An 11 kg air cleaner has to sit beside a diesel engine, in line with the turbocharger's inlet, and this part carries it from the flywheel housing. The housing offers a level pad, 140 mm along the engine and 160 mm across, with four M10 threads at 90 x 100 mm; the cleaner's foot, 140 x 150 mm, has the same four threads, open downward, with its centre 380 mm further out and its underside 10 mm above the pad. The cleaner's centre of mass lies about 115 mm along the engine from the middle of its foot and 190 mm above the foot's underside, on the axis of a drum 340 mm across, and everything shakes with the engine at 1,500 rpm. Annual quantity is 200.

The foot sits 10 mm above the pad, so a flat 10 mm plate joins the two with no bend and no packing. Two upright ribs are welded on top. All three pieces are laser cut from S235, and the whole is then powder coated.

The plate is 140 x 540 mm, as wide as the pad. Eight 11 mm holes form two equal groups, but with its ribs it fits only one way round.

The cleaner weighs 11 x 9.81 = 108 N, which the plate alone would bear. At the pad's outer bolts the lever is 330 mm, and two holes leave 118 mm of width: 108 x 330 / (118 x 10² / 6) = 18 N/mm², against a yield of 235. Twist adds 3 x 108 x 115 / (118 x 10²) = 3 N/mm² of shear.

Stiffness is the plate's weak point, and the reason for the ribs. Over the 300 mm beyond the pad the cleaner makes a bare plate sag by 108 x 300³ / (3 x 210,000 x 11,670) = 0.4 mm. Twist adds 0.1 mm, and the plate's end tilts by 108 x 300² / (2 x 210,000 x 11,670) = 0.002 rad, which swings the mass 190 mm above it 0.4 mm sideways. Together they put the lowest natural frequency at about 15 Hz and the next a little above 20 Hz, close under 25 Hz, the engine's own speed.

So two upright 8 mm ribs stand along the plate's long edges. They are 365 mm long, from the round corners at the pad end to 5 mm short of the foot. They are 60 mm high and slope down to 30 mm over the last 100 mm, which leaves 9 mm to the cleaner's drum. Their inner faces are 17 mm from the centres of the pad's bolts, so the welds are kept to 3 mm there, to leave room for a socket.

The 30 mm of bare plate between the ribs and the foot's first bolts then gives most. It resists tilting with 210,000 x 11,670 / 30 = 82 million N mm per radian, or 82,000 N m. About that strip the cleaner has an inertia of 11 x (0.065² + 0.195²) = 0.46 kg m², and about 0.2 more for the drum's own turning: √(82,000 / 0.66) / 2π = 56 Hz. In twist one rib bends up and the other down, each by an estimated 0.085 mm per 1,000 N at its end. At 66 mm either side of the middle that makes 2 x 66² x 1,000 / 0.085 = 102 million N mm per radian, and with an inertia of about 0.9 kg m² it gives √(102,000 / 0.9) / 2π = 54 Hz. The two motions mix, and the ribs give a little in the first too, so the lowest frequency comes to roughly 50 Hz. That is twice the engine's speed, and two thirds of the 75 Hz at which its six cylinders fire. It must still be tested.

The part in OpenSCAD (millimetres):

```openscad
// Cleaner arm. x runs along the engine and y outward; the pad's middle is at x = -80, y = 0, and its face at z = 0.

$fn = 96;

SIDES = [-1, 1];  // the two signs of a symmetrical pair
CLEAR_10 = 11;
BLOCK_X1 = -160;
TURBO_AT = [380, 520];
CLEANER_ARM_T = 10;
RIB_T = 8;
RIB_H = [60, 30];  // full height, and at the end under the cleaner's drum
RIB_Y = [-65, TURBO_AT[0] - 180, TURBO_AT[0] - 80];  // from the round corner, by the start of the slope, to 5 short of the foot
CLEANER_ARM_BOLTS = [for (i = SIDES, k = SIDES) [-80 + i * 45, k * 50]];
CLEANER_BOLTS = [for (i = SIDES, k = SIDES) [-80 + i * 45, TURBO_AT[0] + k * 50]];
eps = 0.01;

// A rectangle with round corners.
module oblong(u0, u1, v0, v1, radius) {
    offset(r = radius)
        translate([u0 + radius, v0 + radius])
            square([u1 - u0 - 2 * radius, v1 - v0 - 2 * radius]);
}

module holes(centres, diameter, start, end) {
    for (centre = centres)
        translate([centre[0], centre[1], start - eps])
            cylinder(d = diameter, h = end - start + 2 * eps);
}

// An upright rib, welded on top of the plate; x is its lower face along the engine.
module rib(x) {
    translate([x, 0, CLEANER_ARM_T])
        rotate([90, 0, 90])
            linear_extrude(height = RIB_T)
                polygon([[RIB_Y[0], -eps], [RIB_Y[2], -eps], [RIB_Y[2], RIB_H[1]], [RIB_Y[1], RIB_H[0]], [RIB_Y[0], RIB_H[0]]]);
}

difference() {
    union() {
        linear_extrude(height = CLEANER_ARM_T)
            oblong(BLOCK_X1 + 10, -10, -80, TURBO_AT[0] + 80, 15);
        for (x = [BLOCK_X1 + 10, -10 - RIB_T])
            rib(x);
    }
    holes(concat(CLEANER_ARM_BOLTS, CLEANER_BOLTS), CLEAR_10, 0, CLEANER_ARM_T);
}
```
